- One of twelve coils of a servo motor; four in series make a phase of the star.
- Duty: 10.7 Nm continuously from 11.5 A amplitude, and no more than 400 V between lines at 4,000 rpm. The rotor has four pole pairs and links 0.71 mWb with each turn.
- It is wound in place on an insulated tooth, 10.6 mm wide over its liners and 50.8 mm long. Half-round caps at the ends rise 7.3 mm. Their flanges stand 36 and 56 mm from the shaft's axis.
- The next tooth is 30 degrees away and wound alike. The winding needle, 2.2 mm thick, must still pass between two coils.
- The ends leave at the rear through holes at (5.9, 37) and (−10.7, 55), measured across and along the tooth from the axis. The board's far face is 19.6 mm beyond the stack.
- Winding up to 150 °C.
- 60,000 a year.

Torque is 1.5 × 4 × linkage × current, so a phase must link 10.7 / (6 × 11.5) = 0.155 Wb. Over four coils at 0.71 mWb a turn that makes 55 turns. I estimate 375 V between lines under load at 4,000 rpm; 60 turns would need over 400.

The wire is copper, 1.1 mm bare and 1.17 over its enamel. A turn is about 158 mm long, so a coil has 8.7 m and 0.16 ohm cold.

The turns lie in five layers of 15, 14, 14, 6 and 6. The slot narrows toward the axis, so the last two layers fill only its outer part. About 2.5 mm then stays free between neighbouring coils for the needle.

The wire steps to its next lane at the front end and to its next layer at the rear. With an odd number of layers it starts near the axis and finishes at the outer flange, where the board's holes are. Both tails stand 1.9 mm through the board for soldering.

The model, in build123d:

```python
"""Coil. x runs across the tooth, y outward from the shaft's axis, and z rearward from 2 mm in front of the stack. The wire steps to the next lane at the front end of the tooth, and to the next layer at the rear."""

from build123d import *

STACK_L = 50.8
CAP_RISE = 2
WIRE = 1.17
WIRE_PITCH = 1.2
FIRST_LANE, FIRST_LAYER = 37, 5.9
LAYERS = [(0, 15), (15, 1), (1, 15), (15, 9), (9, 15)]  # first and last lane of each layer: 55 turns, which leave 2.5 between two coils for the needle
COIL_L, COIL_TAIL = STACK_L + 2 * CAP_RISE, 19.5


def lane_y(lane):
    return FIRST_LANE + lane * WIRE_PITCH


def layer_x(layer):
    return FIRST_LAYER + layer * WIRE_PITCH


COIL_ENDS = [(layer_x(0), lane_y(LAYERS[0][0])), (-layer_x(len(LAYERS) - 1), lane_y(LAYERS[-1][1]))]


def coil_turns():
    """For each turn: its layer, its lane, the step to the next lane, and whether it ends its layer."""
    return [(layer, lane, way, lane + way == last) for layer, (first, last) in enumerate(LAYERS) for way in [1 if last > first else -1] for lane in range(first, last, way)]


path, turns = [], coil_turns()
for k, (layer, lane, way, layer_ends) in enumerate(turns):
    x, y, next_y, final = layer_x(layer), lane_y(lane), lane_y(lane + way), k == len(turns) - 1
    next_x = layer_x(layer + layer_ends)
    path += [Edge.make_line((x, y, COIL_L + COIL_TAIL * (k == 0)), (x, y, 0)),
             Plane((0, y, 0), x_dir=(1, 0, 0), z_dir=(0, way, 0)) * Edge.make_helix(2 * WIRE_PITCH, WIRE_PITCH, x, lefthand=way < 0),
             Edge.make_line((-x, next_y, 0), (-x, next_y, COIL_L + COIL_TAIL * final))]
    if not final:
        path.append(Edge.make_tangent_arc((-x, next_y, COIL_L), (0, 0, 1), (next_x, next_y, COIL_L)))
with BuildPart() as coil:
    skins = [Solid.sweep(Face(Wire.make_circle(WIRE / 2, Plane(edge @ 0))), edge, is_frenet=True).faces().filter_by(GeomType.PLANE, reverse=True) for edge in path]
    tips = [Face(Wire.make_circle(WIRE / 2, Plane((*end, COIL_L + COIL_TAIL)))) for end in COIL_ENDS]
    add(Solid(Shell([face for skin in skins for face in skin] + tips)), clean=False)

result = coil.part
```
